Background: the plate closes the back of a robot joint's motor, holds the rotor's rear bearing and carries the brake and encoder. Two per robot, 300 a year.

Measured from the motor's axis:
- Motor case: bore Ø48.06, outside Ø55.5; three M2 threads on radius 25.9 at 30°, 150° and 270°.
- Bearing 17 x 26 x 5. Its outer ring must slide in, and a spring presses it backwards with 68 N. Its front face lies 1.5 mm inside the case.
- Brake solenoid: M5 nose, 7.5 long, at radius 16.3 and 0°. Its pin takes 15 N sideways.
- Motor leads in a 4 mm sleeve at radius 19.4 and 90°.
- Four M2 standoffs at (±9.6, ±11.8).
- Two 2.5 mm dowels at radius 15.3, at 32° and 212°, which centre the encoder on the axis.
- The shaft, Ø17, passes through. Behind the bearing it carries the hub of the rotor's encoder ring, Ø19.5, which turns inside the plate.

The bearing must share the motor's axis, so its seat and the spigot that enters the case are turned in one piece of aluminium 6061-T6. The holes are then drilled on the mill.

The spigot is 48.02 mm in diameter and 1.5 mm long, with 0.04 mm of play in the case. The bearing seat, 26.02 mm, starts at the spigot's end and runs 5 mm deep, so the bearing lies flush. Behind it, 1.5 mm of metal forms a shoulder that takes the spring's 68 N, with a 23.5 mm hole for the shaft and the encoder ring's hub, which it clears by 2 mm all round.

The plate behind the spigot is 5 mm thick. With the spigot, that gives 6.5 mm of thread for the brake's nose and the standoffs. The brake's hole comes within 0.8 mm of the bearing seat, which 15 N allows. The dowel holes are reamed to 2.48 mm for a press fit, 3.7 mm deep.

CAD program (build123d, mm):

```python
"""Large rear plate. Z is the motor's axis, from the joint's output face; the motor case ends at Z = -58, and the spigot faces +Z."""

import math
from types import SimpleNamespace as Sizes
from build123d import *

FLIP = Rot(180, 0, 0)
PCB_T = 1.6
SPLINE_T = 9
CASE_FLANGE = 5
BEARING_W = 5
LIP = 1.5
PLATE_T = 5
SLIP = 0.04
GLUE = 0.06
SEAT = 0.02
SEAL_W = 3
CUP_DEEP = 1.5
STAR_T = 1.5
FRICTION_T = 0.5
CLUTCH_ROOM = 1.5
BRAKE_THREAD = 5
LEAD_HOLE = 4
PLATE_ANGLES, PILLARS = (30, 150, 270), [(x, y) for x in (-9.6, 9.6) for y in (-11.8, 11.8)]
READER_GAP = 4
ENCODER_T = 3
READ_GAP = 0.5
CARRIER_T = 1.5
CARRIER_GAP, CARRIER_FLOOR, FLOAT = 5, 0.6, 1
GUIDE_D = 2.5
GUIDE_IN = 3.7
GUIDE_R = 15.3
GUIDE_ANGLES = (32, 212)


def module(**given):
    """One size of joint. Depths run back from the output face."""
    m = Sizes(**given)
    m.spline_at = m.reducer - SPLINE_T
    m.floor_at = m.spline_at - CUP_DEEP
    m.hub_at = m.floor_at + 0.5
    m.nose_at = m.hub_at + SEAL_W + 0.3
    m.web_at = m.reducer + CASE_FLANGE
    m.stator_at = m.reducer + 8
    m.stator_end = m.stator_at + m.stator_long
    m.magnet_at, m.magnet_end = m.stator_at + 1.5, m.stator_end - 1
    m.star_at = m.magnet_end + CLUTCH_ROOM + FRICTION_T
    m.keeper_at = m.star_at + STAR_T + FRICTION_T
    m.case_end = m.keeper_at + 3
    m.plate_end = m.case_end + PLATE_T
    m.reader_end = m.plate_end + READER_GAP + PCB_T
    m.carrier_at = m.reader_end + CARRIER_GAP
    m.steady_end = m.reader_end + READ_GAP + ENCODER_T + FLOAT + m.steady_w
    m.tube_end = m.steady_end + CARRIER_FLOOR
    m.board_at = m.carrier_at + CARRIER_T + m.drive_gap
    m.land, m.o_ring = m.tube + 1, m.gear + 9
    m.case, m.seat, m.nose, m.brake_r = m.pilot - 0.5, m.shaft + 2, m.shaft - 0.2, m.bearing / 2 + 3.3
    m.lead_r, m.encoder_r, m.rotor_bore = m.brake_r + 3.1, m.brake_r - 5, m.tube + 1.5
    m.front_angles = [360 * k / m.count for k in range(m.count)]
    m.rear_angles = [a + 180 / m.count for a in m.front_angles]
    m.keep_angles, m.dowel_angle = (90 / m.count, 180 + 90 / m.count), 90 + 90 / m.count
    m.out_angles = [360 * (k + 0.5) / m.out_count for k in range(m.out_count)]
    return m


LARGE = module(name="Large", size=17, flange=70, circle=63, count=8, pilot=56, reducer=24, gear=43, output=46, out_circle=37, out_count=10, out_pilot=26,
               stator=48, stator_long=20, magnet=28, shaft=17, bearing=26, bearing_no=6803, tube=12, steady=18, steady_w=4, steady_no="6701", clutch_t=0.35, clutch_n=60,
               preload_t=0.38, preload_n=68, motor_nm=0.23, watts=90, rated=16, peak=35, drive_gap=6, grams=dict(reducer=470, stator=135, magnet=38, steady=3.1))
PITCH = {2: 0.4, 2.5: 0.45, 3: 0.5, 4: 0.7, 5: 0.8, 6: 1, 8: 1.25}
CLEAR = {2: 2.4, 2.5: 2.9, 3: 3.4, 4: 4.5, 5: 5.5, 6: 6.6}


def turned(*profile):
    """A body of revolution about Z from (radius, z) corners."""
    return Solid.revolve(Face(Wire.make_polygon([(r, 0, z) for r, z in profile])), 360, Axis.Z)


def polar(r, angle, z=0):
    return r * math.cos(math.radians(angle)), r * math.sin(math.radians(angle)), z


def hole(place, d, depth, kind="drill", thread=0, lead=0, sink=0, pitch=0):
    """A hole that enters at place and runs against its Z. kind: drill, flat, tap or ream. A blind tapped or reamed one gives
    the length of its thread or fit; lead is what it passes above its mouth, sink is its countersink, and pitch that of a fine thread."""
    return Sizes(place=place, d=d, depth=depth, kind=kind, thread=thread, lead=lead, sink=sink, pitch=pitch or PITCH.get(d, 0))


def pilot_drill(h):
    return {"tap": round(h.d - h.pitch, 2), "ream": round(h.d - 0.2, 1)}.get(h.kind, h.d)


def drill(holes):
    """Takes the holes out of the part that is being built."""
    for h in holes:
        r, core = h.d / 2, pilot_drill(h) / 2
        mouth = [(h.sink / 2, h.lead + 0.01), (h.sink / 2, 0), (r, r - h.sink / 2)] if h.sink else [(r, h.lead + 0.01)]
        foot = [(r, -h.thread), (core, -h.thread), (core, -h.depth), (0, -h.depth - 0.6 * core)] if h.thread else [(r, -h.depth), (0, -h.depth)]
        h.cutter = h.place * turned((0, h.lead + 0.01), *mouth, *foot)
    add([h.cutter for h in holes], mode=Mode.SUBTRACT)


def ring_of(r, angles, z, flip=False):
    """Places on a circle, facing up or down."""
    return [Pos(*polar(r, a, z)) * Rot(180 * flip, 0, 0) for a in angles]


def revolved(*profile):
    """Adds a turned body to the part that is being built."""
    add(turned(*profile))


def plate_screws(m, z):
    return ring_of(m.stator / 2 + 1.9, PLATE_ANGLES, z, flip=True)


def plate_outline(m):
    """Outside and inside, each from the motor's side to the rear."""
    spigot, seat, inner = (m.stator + GLUE - SLIP) / 2, (m.bearing + SEAT) / 2, LIP - m.case_end
    outside = [(spigot - 0.3, inner), (spigot, inner - 0.3), (spigot, -m.case_end), (m.case / 2, -m.case_end), (m.case / 2, -m.plate_end)]
    inside = [(seat + 0.4, inner), (seat, inner - 0.4), (seat, inner - BEARING_W), (seat - 1.25, inner - BEARING_W), (seat - 1.25, -m.plate_end)]
    return outside, inside


def pillar_places(depth):
    return [Pos(x, y, -depth) * FLIP for x, y in PILLARS]


def plate_holes(m):
    at = lambda x, y: Pos(x, y, -m.plate_end) * FLIP
    return [*(hole(p, CLEAR[2], PLATE_T) for p in plate_screws(m, -m.plate_end)), *(hole(p, 2, PLATE_T + LIP, "tap") for p in pillar_places(m.plate_end)),
            hole(at(m.brake_r, 0), BRAKE_THREAD, PLATE_T + LIP, "tap"), hole(at(0, m.lead_r), LEAD_HOLE, PLATE_T + LIP),
            *(hole(p, GUIDE_D - SEAT, GUIDE_IN + 0.7, "ream", GUIDE_IN) for p in ring_of(GUIDE_R, GUIDE_ANGLES, -m.plate_end, flip=True))]


m = LARGE

outside, inside = plate_outline(m)
with BuildPart() as plate:
    revolved(*outside, *inside[::-1])
    drill(plate_holes(m))

result = plate.part
```
